Design the upper deck of a quadcopter, which ties eight standoffs together and carries a 0.9 kg battery that can push sideways with 100 N, 29 mm above the deck's top. Measured from its centre at the standoffs' top faces (y to the tail), the M3 hexagonal standoffs, 5.5 mm across flats, stand at (±25, ±100) and (±30, ±42), two 50 x 32 mm battery pads stick on at y = ±38.5, a camera mount is held from below by a 2.9 mm tapping screw at (25, -90.5), with its contact face at z = -7.5 and 131 N sideways, and two power leads and a 20 mm wide antenna seat come up between y = 87 and 98. Propeller tips sweep at this height on circles of 127 mm radius about (±154.5, ±154.5); 30,000 are needed a year, for outdoor use from -20 to +40 C.

Propeller tips limit the outline. It is 70 mm wide and 212 mm long, and tapers to 61 mm at the ends, which leaves 7 mm at the corners; straight sides would leave under 4 mm.

A 2.5 mm skin of PA6-GF30 with a rim 2.5 mm deep is moulded in one shot. Solid bands from y = 22 to 55 on both halves back the battery pads fully. Elsewhere the skin opens into windows: the rear one passes leads and antenna seat, and braces 6 to 7 mm wide cross in the middle, where the sprue enters.

Sockets narrow from 7.4 to 6.8 mm, so they find the standoffs' 6.35 mm corners during assembly. The camera's screw goes into a 6.5 mm boss that reaches 5 mm below the rim. At 131 N its root sees about 25 MPa, and a web ties it to the nearest standoff's boss.

The model, in CadQuery:

```python
"""Cover. A skin with a rim; sockets in its underside take the standoffs, and a boss the servo bracket. z = 0 is the skin's underside."""

from math import atan2, degrees, radians, sqrt, tan
import cadquery as cq

M3_WIDE = 3.4
BODY_H = 14
FOOT_LIFT = 1
RIB = 2.2
CELL_R = 1.2
ROOT_R = 0.8
DRAFT = 1.5
CORE_DRAFT = 1
PLATE_T, COVER_T, COVER_RIM, COVER_RIM_W, COVER_EDGE = 1.52, 2.5, 2.5, 2.2, 1.2
STANDOFF_L = 35
POST_SOCKET = 6.8
POST_SEAT_D = 10.4
Z_DECK = FOOT_LIFT + BODY_H
Z_POST = Z_DECK + PLATE_T
Z_COVER = Z_POST + STANDOFF_L
BODY_HALF_W, BODY_HALF_L, BODY_END_HALF_W, BODY_TAPER_Y = 35, 106, 30.5, 76
END_POST, MID_POST = (25, 100), (30, 42)
WINDOW_HALF_W, WINDOW_Y, BAR_W, TRUSS_Y, TRUSS_W = 26, 55, 7, 22, 6
TILT_Z = Z_DECK + 24
POCKET_Z = (-6, 5)
LEAD_IN = 0.6
HANGER, HANGER_D, HANGER_PILOT = (END_POST[0], -90.5), 6.5, 2.4  # the boss for the camera mount's screw: x and y from the deck's centre, diameter, pilot hole
CORNERS = [(1, -1), (1, 1), (-1, 1), (-1, -1)]


def fourfold(*points):
    return [(sx * x, sy * y) for x, y in points for sx, sy in CORNERS]


def rounded(corners):
    """An outline through (x, y, corner radius) points."""
    face = cq.Face.makeFromWires(cq.Wire.makePolygon([(x, y, 0) for x, y, _ in corners], close=True))
    for x, y, r in corners:
        corner = min(face.Vertices(), key=lambda v: (v.Center() - cq.Vector(x, y, 0)).Length)
        face = face.fillet2D(r, [corner])
    return face.outerWire()


def drafted(outline, z, height, draft, edge):
    """A prism from the height z that narrows by the draft on its way up. Its far end is rounded by edge."""
    prism = cq.Workplane("XY").add(outline).toPending().extrude(height, taper=draft)
    return prism.faces(">Z").edges().fillet(edge).translate((0, 0, z))


def peg(d, at, z, height, draft=CORE_DRAFT):
    """A round boss or core pin, d across at the height z."""
    return cq.Solid.makeCone(
        d / 2,
        d / 2 - abs(height) * tan(radians(draft)),
        abs(height),
        cq.Vector(*at, z),
        cq.Vector(0, 0, height),
    )


def grown(outline, by):
    """An outline moved out, or in if by is negative."""
    return outline.offset2D(by)[0]


def all_round(quarter):
    """The corners of a whole outline, from those between +x and +y."""
    half = quarter + [(-x, y, r) for x, y, r in quarter[::-1]]
    return half + [(-x, -y, r) for x, y, r in half]


DECK_END = [(BODY_HALF_W, BODY_TAPER_Y, 60), (BODY_END_HALF_W, BODY_HALF_L, 6)]
POSTS = fourfold(END_POST, MID_POST)


def cover_hollow():
    """Inside the rim, between the bosses and their two cross ribs"""
    hollow = (
        cq.Sketch()
        .face(grown(rounded(all_round(DECK_END)), -COVER_RIM_W))
        .push(POSTS)
        .circle(POST_SEAT_D / 2, mode="s")
        .reset()
        .push([(HANGER[0], (HANGER[1] - END_POST[1]) / 2)])
        .slot(HANGER[1] + END_POST[1], HANGER_D + LEAD_IN, 90, mode="s")
        .reset()
        .push([(0, -MID_POST[1]), (0, MID_POST[1])])
        .rect(2 * MID_POST[0], RIB, mode="s")
        .reset()
        .clean()
    )
    bays = [
        drafted(grown(grown(bay.outerWire(), -CELL_R), CELL_R), -COVER_RIM, COVER_RIM, CORE_DRAFT, ROOT_R)
        for bay in hollow.faces().vals()
    ]
    return [*bays, *(peg(POST_SOCKET + LEAD_IN, post, -COVER_RIM, COVER_RIM, degrees(atan2(LEAD_IN / 2, COVER_RIM))) for post in POSTS)]


def hanger_pilot():
    foot = TILT_Z + POCKET_Z[1] - Z_COVER
    return cq.Workplane("XY", origin=(*HANGER, foot)).circle(HANGER_PILOT / 2).extrude(-foot)


end_y, end_half_w, web = BODY_HALF_L - BAR_W, END_POST[0] - 7, TRUSS_W / sqrt(2)
cover = drafted(rounded(all_round(DECK_END)), -COVER_RIM, COVER_RIM + COVER_T, DRAFT, COVER_EDGE)
cover = cover.union(cq.Workplane(obj=peg(HANGER_D, HANGER, -COVER_RIM, TILT_Z + POCKET_Z[1] - Z_COVER + COVER_RIM)))
for tool in [*cover_hollow(), hanger_pilot()]:
    cover = cover.cut(tool)

windows = []
for side in (1, -1):
    half = [(WINDOW_HALF_W, WINDOW_Y, 5), (WINDOW_HALF_W - 1, BODY_TAPER_Y + 3, 20), (end_half_w - 1, end_y, 5)]
    windows.append(rounded([(x, side * y, r) for x, y, r in half] + [(-x, side * y, r) for x, y, r in half[::-1]]))
    # a cross brace under the battery
    windows.append(rounded([(0, side * web, 3), (WINDOW_HALF_W, side * TRUSS_Y, 3), (-WINDOW_HALF_W, side * TRUSS_Y, 3)]))
    windows.append(rounded([(side * web, 0, 3), (side * WINDOW_HALF_W, TRUSS_Y - 2 * web, 3), (side * WINDOW_HALF_W, 2 * web - TRUSS_Y, 3)]))
cover = cover.cut(cq.Workplane("XY").add(windows).toPending().extrude(COVER_T, both=True))
cover = cover.cut(cq.Workplane("XY").pushPoints(POSTS).circle(M3_WIDE / 2).extrude(COVER_T, both=True))

result = cover
```
